Cloth piece for the shaft of the thumb in a powered exercise glove. It hangs under a strip, 28 mm wide, that lies on the thumb's back, and is overlocked to both its edges; allow 3 mm for the seam. On the half-curled thumb the strip follows a radius of 62.5 mm and carries hard feet 18.5 mm apart. The sleeve spans two of these pitches. A separate stall for the tip starts 10 mm beyond the third foot's centre.

Each pitch bends by 17 degrees as worn and goes back to straight, about axes 9 mm under the skin. A joint lies 14 mm past the first foot. The inside should measure about 75 mm round between the seams. It touches bare skin. Quantity: 30,000 a year.

Straightening is the problem here. The palm side of the worn sleeve runs straight under the arched strip: 22 mm below it at the ends and 25 mm in the middle, which is 16 mm below the joint axes. When two pitches of 17 degrees open out, that side needs 16 x 0.59 = 9 mm more length.

Neoprene of 1.5 mm gives some of it. The rest comes from a slit across the palm side, 14 mm past the first foot, at the joint. It is 3 mm wide, runs 14 mm up each side and has rounded ends so that it doesn't tear. It opens as the thumb straightens.

The sleeve is die-cut flat with its slit and curved into a trough 23 mm wide and 25 mm deep at its ends, 28 in the middle, of which the seam takes 3. That leaves about 75 mm round the inside at the ends and 80 in the middle: 5 more than asked, but there the joint makes the thumb thicker. It is 53 mm long at the strip and about 29 mm on the palm side, shaped to the half-curled thumb, and ends 2 mm short of the stall.

The part in FreeCAD (millimetres):

```python
"""Thumb sleeve, drawn lying on its side: x runs from the rear end of the palm side toward the tip, the palm side is at y = 11.5, and the edges that are sewn to the strip face -y."""

import math
import FreeCAD as App
import Part
from FreeCAD import Vector

BLUE_T = 1.5
GROUP = 9
BAND = 7
CURL, PIVOT = 17, 9  # each pitch as worn; the axes of the wearer's joints lie this far under the skin
SEAM, POCKET_W, MOUTH_TURN, MOUTH_SLANT, SLIT_TURN, SLIT_W, SLIT_R, SLIT_H = 3, 23, 7.5, 1, 13, 3, 1.4, 14
THUMB_DEPTH = 22 + SEAM

SKIN_R = PIVOT + (GROUP + BAND) / 2 / math.tan(math.radians(CURL / 2))  # the back of the half-curled digit


def on_skin(turn):
    """The place on the back of a digit that lies so many degrees past the centre of a foot."""
    return App.Placement(Vector(0, 0, 0), App.Rotation(Vector(0, 1, 0), turn), Vector(0, 0, -SKIN_R))


def under(place, x, depth):
    return place.multVec(Vector(x, 0, -depth))


def trough(groups, depth):
    """Cloth that hangs under so many pitches, from just behind the first foot.
    A slit under the first pitch opens as the digit straightens."""
    first, last, steps = -MOUTH_TURN, groups * CURL + MOUTH_TURN, 4 * (groups + 1)
    seam = [on_skin(first + (last - first) * k / steps) for k in range(steps + 1)]
    corners = [
        under(seam[0], MOUTH_SLANT, depth),
        *[under(place, 0, 0) for place in seam],
        under(seam[-1], -MOUTH_SLANT, depth),
    ]
    along = (corners[-1] - corners[0]).normalize()
    up = Vector(-along.z, 0, along.x)
    side = [((p - corners[0]).dot(along), (p - corners[0]).dot(up)) for p in corners]
    radius, middle = POCKET_W / 2, (POCKET_W - BLUE_T) / 2

    def ends(h):
        """Where the rear and front edges are, at a height above the palm side."""
        rear = side[0][0] + (side[1][0] - side[0][0]) * h / side[1][1]
        front = side[-1][0] + (side[-2][0] - side[-1][0]) * h / side[-2][1]
        return rear, front

    # the two flat walls
    rear, front = ends(radius)
    outline = [(rear, radius), *side[1:-1], (front, radius), (rear, radius)]
    profile = Part.makePolygon([Vector(x, radius - h, -BLUE_T) for x, h in outline])
    wall = Part.Face(profile).extrude(Vector(0, 0, BLUE_T))
    other_wall = wall.translated(Vector(0, 0, BLUE_T - POCKET_W))

    # round the bottom
    sections = []
    for k in range(17):
        a = k * math.pi / 16
        rear, front = ends(radius - middle * math.sin(a))
        points = [
            Vector(x, r * math.sin(a), r * math.cos(a) - radius)
            for x, r in (
                (rear, radius - BLUE_T),
                (front, radius - BLUE_T),
                (front, radius),
                (rear, radius),
            )
        ]
        sections.append(Part.makePolygon(points + points[:1]))
    bottom = Part.makeLoft(sections, True, False)
    cloth = wall.multiFuse([bottom, other_wall]).removeSplitter()

    slit = (under(on_skin(SLIT_TURN), 0, depth - SLIT_H / 2) - corners[0]).dot(along)
    cutter = Part.makeBox(
        SLIT_W, 2 * SLIT_H, POCKET_W + 2,
        Vector(slit - SLIT_W / 2, POCKET_W / 2 - SLIT_H, -POCKET_W - 1),
    )
    upright = [e for e in cutter.Edges if e.BoundBox.ZLength > POCKET_W]
    return cloth.cut(cutter.makeFillet(SLIT_R, upright))


THUMB_SLEEVE = trough(2, THUMB_DEPTH)

result = THUMB_SLEEVE
Part.show(result)
```
